Inside the lower band of a round jar guard, a stiffening ring must take the forces that the thin band cannot. The band is 1.5 mm thick with an inside diameter of 335 mm; heights count from its lower edge, and a mesh wall begins at 17 mm. Four M6 adjusting screws at height 10 mm press inward on shoes that carry a glass jar, and each takes 51 N outward and 51 N down at its tip. They lie 45° and 135° to either side of the guard's upright. That upright is outside the band and has an M6 thread at height 9.5 mm, where push or pull reaches about 80 N. The jar's bead, 319 mm across, passes through the ring at assembly and must not meet a screw head. Forty a year are wanted.

The ring must hold threads and hide a screw head, yet let the bead through. A strip of 304, 4 mm thick and 15 mm high, does both. Its bore is 327 mm, which leaves 4 mm a side round the bead.

The thickness follows from the upright's screw. Its countersink reaches 3.55 mm deep, so that the head lies 0.15 mm below the bore; in 3 mm strip it would break through. The same 4 mm gives the adjusting screws four turns of M6 thread, ample for 51 N outward and 51 N down at the tip.

The ring stands from 2 to 17 mm above the band's edge, so it ends where the mesh begins. The strip is laser cut, rolled and butt welded. The holes are drilled, countersunk and tapped afterwards in a jig, so rolling cannot pull them out of shape or place. It is then welded into the band and passivated.

CAD program (FreeCAD, mm):

```python
"""Guard hoop. Welded inside the band, under the mesh: it takes the load of the four adjusting screws, and the upright's push or pull. The upright's screw is sunk"""

import FreeCAD as App
import Part
from FreeCAD import Vector

GUARD_D = 338
BAND_H = 25
BAND_T = 1.5
MESH_R = GUARD_D / 2 - BAND_T
MESH_LAP = 8
PAD_A, PADS_ROUND, BAND_SCREW_H, BAND_HOLE = 175, 4, 10, 6.6
HOOP_T = 4
HOOP_HS = (2, BAND_H - MESH_LAP)
HOOP_SINK = 0.15
LIFT_WAY = 40
SUNK_HEAD = {5: 11.2, 6: 13.4}
FLIP = App.Placement(Vector(0, 0, 0), App.Rotation(Vector(1, 0, 0), 180))
ALONG_X = App.Placement(Vector(0, 0, 0), App.Rotation(Vector(0, 1, 0), 90))


def up(z):
    return App.Placement(Vector(0, 0, z), App.Rotation())


def polar(r, angle, z=0):
    spun = App.Placement(Vector(0, 0, 0), App.Rotation(Vector(0, 0, 1), angle))
    return spun * App.Placement(Vector(r, 0, z), App.Rotation())


SPINE_A = LIFT_WAY + 180
PADS = [polar(GUARD_D / 2, PAD_A + 360 * k / PADS_ROUND, BAND_SCREW_H) * ALONG_X for k in range(PADS_ROUND)]
SPINE_HOLE = polar(GUARD_D / 2, SPINE_A, sum(HOOP_HS) / 2) * ALONG_X
HOOP_SCREW = SPINE_HOLE * up(HOOP_SINK - BAND_T - HOOP_T) * FLIP


def turn(points):
    """A profile (r, z) revolved about z."""
    corners = [Vector(r, 0, z) for r, z in points]
    face = Part.Face(Part.makePolygon(corners + corners[:1]))
    return face.revolve(Vector(0, 0, 0), Vector(0, 0, 1), 360)


def hole(d, z0, z1, at):
    return Part.makeCylinder(d / 2, z1 - z0, Vector(0, 0, z0)).transformed(at.toMatrix())


(low, top), head = HOOP_HS, SUNK_HEAD[6] / 2
countersink = turn([(0, -head), (head + HOOP_SINK, HOOP_SINK), (head + HOOP_SINK, 1), (0, 1)])

hoop = turn([(MESH_R - HOOP_T, low), (MESH_R, low), (MESH_R, top), (MESH_R - HOOP_T, top)])
for pad in PADS:
    hoop = hoop.cut(hole(6, -2 * HOOP_T, 0, pad))
hoop = hoop.cut(hole(BAND_HOLE, -2 * HOOP_T, 0, SPINE_HOLE))
hoop = hoop.cut(countersink.transformed(HOOP_SCREW.toMatrix()))

result = hoop
Part.show(result)
```
